Fixed in a robot's cast aluminium turret, this part ends the shoulder's travel by standing in a curved groove of the arm, 74 mm from the axis, with a rubber buffer at each end of the groove. Counted inward from the cheek's outer seat, the cheek ends at 34 mm, the arm starts at 36 mm and the floor of the groove, which is 11 mm wide, lies at 52 mm; the drive's 142 mm flange is screwed on to the seat afterwards and overlaps the part's place. The drive's peak of 433 N m must be held, but in a full-speed runaway this part must yield before the aluminium around it reaches 165 MPa, and be drawn out and replaced from outside; 150 are needed a year.

Peak torque gives 433 / 0.074 = 5.9 kN on the part in the groove. A 10 mm neck, loaded 9.4 mm from its root, sees 5.85 kN x 9.4 mm / 98.2 mm³ = 560 MPa. Quenched and tempered 42CrMo4 holds that at about 750 MPa yield, and folds near 13 kN.

At 13 kN a plain 10 mm pin would press its 32 mm socket with about 234 MPa and ruin the casting. So the shank is 18 mm thick, which brings the pressure to about 130 MPa. A 1 mm radius eases the step between them.

The neck is 17 mm long and ends 0.8 mm above the groove's floor. A 22 x 2 mm head rests in a seat 2.2 mm deep, where the drive's flange laps over it and keeps the pin in. An M4 thread in the head takes a puller, once the arm is propped and the drive is off. But a neck folded by more than about 15 degrees no longer passes the 18 mm socket, and a runaway folds it further: that fold takes about 32 J, and the robot's 6 kg load alone, 900 mm out at 225 degrees a second, brings 37 J. So after a runaway the service manual has the neck sawn through first, in the 1.8 mm between shank and arm, with a bare hacksaw blade 0.65 mm thick, which cuts about 1 mm wide. The arm is propped for this, and the drive stays in until the neck is through, since it keeps the gap open. Then the drive comes off, the puller draws the shank, and the 10 mm stump is taken out through the empty socket. The whole pin is turned from bar.

The model, in OpenSCAD:

```openscad
/* J2 stop pin. */

$fn = 96;

PLAY = 0.03;
LEAD = 0.5;
PITCH = 0.7;  // M4
TAP_DRILL = 3.3;
POINT = tan(20);  // a 140 degree drill's point, by its radius
RUN_OUT = 2.5;  // pitches drilled beyond a thread
eps = 0.01;

PIN_D = 10;  // the neck
PIN_SHANK = 18;
PIN_LENGTH = 49;
PIN_SUNK = 32;  // the shank's length; it ends 1.8 mm short of the arm: a folded neck is sawn off there
PIN_HEAD_D = 22;
PIN_HEAD_T = 2;
PIN_ROOT_R = 1;

THREAD_D = 4;
THREAD_DEPTH = 6;


// The room that a tapped hole takes away, its mouth at the origin.
module tap(d, depth) {
    drilled = depth + RUN_OUT * PITCH;
    rotate_extrude()
        polygon([
            [0, eps],
            [d / 2, eps],
            [d / 2, -depth],
            [TAP_DRILL / 2, -depth],
            [TAP_DRILL / 2, -drilled],
            [0, -drilled - TAP_DRILL / 2 * POINT]
        ]);
}


// z = 0 is the underside of the head, 2.2 mm inward from the cheek's outer seat; the neck points down, into the arm.
module pin() {
    neck = (PIN_D - PLAY) / 2;
    shank = (PIN_SHANK - PLAY) / 2;
    step = -PIN_SUNK;
    end = -PIN_LENGTH;
    rotate_extrude()
        polygon([
            [0, PIN_HEAD_T],
            [PIN_HEAD_D / 2, PIN_HEAD_T],
            [PIN_HEAD_D / 2, 0],
            [shank, 0],
            [shank, step + LEAD],
            [shank - LEAD, step],
            for (i = [0:24])
                let (a = 90 + 90 * i / 24)
                    [neck + PIN_ROOT_R * (1 + cos(a)), step - PIN_ROOT_R * (1 - sin(a))],
            [neck, end + LEAD],
            [neck - LEAD, end],
            [0, end]
        ]);
}


difference() {
    pin();
    // pulling thread
    translate([0, 0, PIN_HEAD_T])
        tap(THREAD_D, THREAD_DEPTH);
}
```
